The wire rope of a hanging tool balancer leaves the cast aluminium casing through a slot, and wanders along it as the drum unwinds. A guide in two halves keeps it off the casting; this is the half on the outer side. x runs along the slot from the wound-in rope, y outward, and z = 0 is the underside of the casing's floor.
- Slot: 12.5 mm wide, end centres at x = 0 and 56, floor about 4 mm thick.
- Rope: 4.8 mm, moving from (0, 0) to (47, 1.4) at up to 0.5 m/s under 216 N. Operators also pull it aside.
- The other half covers y below -3.5 and x below -4.
- Casing: one M5 hole at (74, 8) in a nose of 7.5 mm radius; the floor's outer edge is at y = 14.5.
- A rubber buffer, 33 mm across, comes up against both halves round (0, 0) with up to 216 N.
- It must go on with the rope and its hook in place.
- Damp air, wiped down; 4,000 a year.

At full travel the rope's edge reaches y = 1.4 + 2.4 = 3.8 mm, so it will rub on this half. I mould it in acetal, which slides well on wire and doesn't rust.

- **Rope side:** the guiding face stands at y = 3.5 and is 10 mm high. With the other half it leaves a gap of 7 mm for the 4.8 mm rope. At x = 60 an arm reaches across to the other half and closes the gap's far end. The lower edge of face and arm is rounded to a radius of 3 mm, because a loaded rope that is pulled aside bends sharply over a square edge and saws into it. The rounding still leaves 1.9 mm of wall at the pocket, and the underside is flat for the buffer from y = 6.6 outward.
- **Lip:** a rib 56 mm long and 4 mm high stands up in the slot. It covers the cast edge, and it keeps the half from turning, so one screw is enough.
- **Underside:** closed and 2.5 mm thick, as a landing for the buffer. The pockets that keep the walls near 2 to 2.5 mm, but for 1.5 mm beside the screw's recess, open upward, against the casing, where they collect no dirt.
- **Screw:** its seat is sunk 6.5 mm, so the head stays clear of anything below. The end is rounded about the screw to follow the casing's nose.

The model, in CadQuery:

```python
"""Outer guide."""

import cadquery as cq

WALL = 4
NOSE_R = 7.5
SLOT_L = 56
GUIDE_T, GUIDE_SEAT, GUIDE_GAP = 10, 3.5, 3.5
EDGE_R = 3  # the lower edge of face and arm, over which the rope bends when it is pulled aside
OUTER_GUIDE = dict(corners=[(-3.9, GUIDE_GAP), (60, GUIDE_GAP, 3), (60, -3.4), (73, -3.4), (92.4, 15.5, NOSE_R), (-3.9, 14.5)],
                   pockets=[[(-1.5, 6), (62, 6), (62, -1.5), (72, -1.5), (74.5, 1), (69, 3), (67, 8), (68.5, 13), (-1.5, 12.5)]], screw=(74, 8), side=1)


def outline(corners):
    """A face through corners (x, y) or (x, y, radius)."""
    points = [c[:2] for c in corners]
    face = cq.Sketch().polygon(points + points[:1])
    for x, y, r in (c for c in corners if len(c) == 3):
        face.reset().vertices(cq.NearestToPointSelector((x, y, 0))).fillet(r)
    return face.reset()


def turned(profile, center):
    """A solid about z from corners (r, z)."""
    return (
        cq.Workplane("XZ", origin=(*center, 0))
        .polyline(profile)
        .close()
        .revolve(360, (0, 0, 0), (0, 1, 0))
    )


def guide(corners, screw, pockets, side):
    """Half of the rope guide. A lip stands in the casing's slot, lines it, and keeps the half from turning."""
    half = cq.Workplane("XY").placeSketch(outline(corners)).extrude(-GUIDE_T, taper=0.7)
    # the box holds the middles of the rope side's lower edges only: the face, the corner and the arm at x = 60
    rope_side = cq.selectors.BoxSelector((0, -GUIDE_GAP, -GUIDE_T - 0.1), (61, GUIDE_GAP + 0.5, 0.1 - GUIDE_T))
    half = half.edges(rope_side).fillet(EDGE_R)
    lip = (
        cq.Workplane("XY", origin=(SLOT_L / 2, side * (GUIDE_GAP + 1.2), 0))
        .placeSketch(cq.Sketch().rect(SLOT_L, 2.2).vertices().fillet(0.8).reset())
        .extrude(WALL, taper=1)
    )
    half = half.union(lip)
    for pocket in pockets:
        face = outline([(*corner, 0.5) for corner in pocket])
        half = half.cut(cq.Workplane("XY").placeSketch(face).extrude(2.5 - GUIDE_T, taper=1))
    return half.cut(
        turned([(0, 0), (2.75, 0), (2.8, -GUIDE_SEAT), (5, -GUIDE_SEAT), (5.1, -GUIDE_T), (0, -GUIDE_T)], screw)
    )


result = guide(**OUTER_GUIDE)
```
